An electric motor with an air propeller sits at the end of a tubular arm on a survey boat. This part is the fixed face at the arm's end, to which the motor's mounting plate is screwed.

- Datum: the arm's axis. The arm is stainless tube, 30 mm square with a 3 mm wall, ending square.
- The mounting plate is a 70 mm disc with four M4 threads on a 56 mm circle, on the arm's diagonals. The screws come from the arm's side.
- Cooling air leaves the plate by four 7 mm holes on a 42 mm circle, opposite the arm's flats, and must pass freely.
- Loads: 40 N thrust and 1.8 N m torque.
- Salt spray must not enter the arm here.
- 20 are needed a year.

The arm is stainless tube, so a 316 disc can be welded straight to its end. I make it 3 mm thick, like the arm's wall, so both sides of the weld take heat alike. The loads hardly matter: 1.8 N m shared by four screws at 28 mm radius is 16 N each.

The diameter is 70 mm, flush with the mounting plate. The screws sit on the diagonals, where a 7 mm M4 head clears the arm's corner and a key can reach it. Their holes are 4.5 mm, to take up weld distortion.

Four 7 mm air holes match the plate's. Their inner edges lie 17.5 mm from the axis and the arm's flats at 15 mm, so the air passes beside the arm. There is no hole in the centre, so the disc also closes the tube against spray. The laser cuts everything in one pass.

CAD program (CadQuery, mm):

```python
"""Motor flange."""

import cadquery as cq

CLEAR = {3: 3.4, 4: 4.5, 5: 5.5, 6: 6.6, 8: 9}  # clearance holes
PLATE_T = 3
FLANGE_D = 70
FLANGE_PCD = 56
AIR_PCD, AIR_HOLE = 42, 7  # the motor's cooling air leaves through plate and flange, beside the arm


result = (
    cq.Workplane("XY")
    .circle(FLANGE_D / 2)
    .polarArray(FLANGE_PCD / 2, 45, 360, 4)
    .circle(CLEAR[4] / 2)
    .polarArray(AIR_PCD / 2, 0, 360, 4)
    .circle(AIR_HOLE / 2)
    .extrude(PLATE_T)
)
```
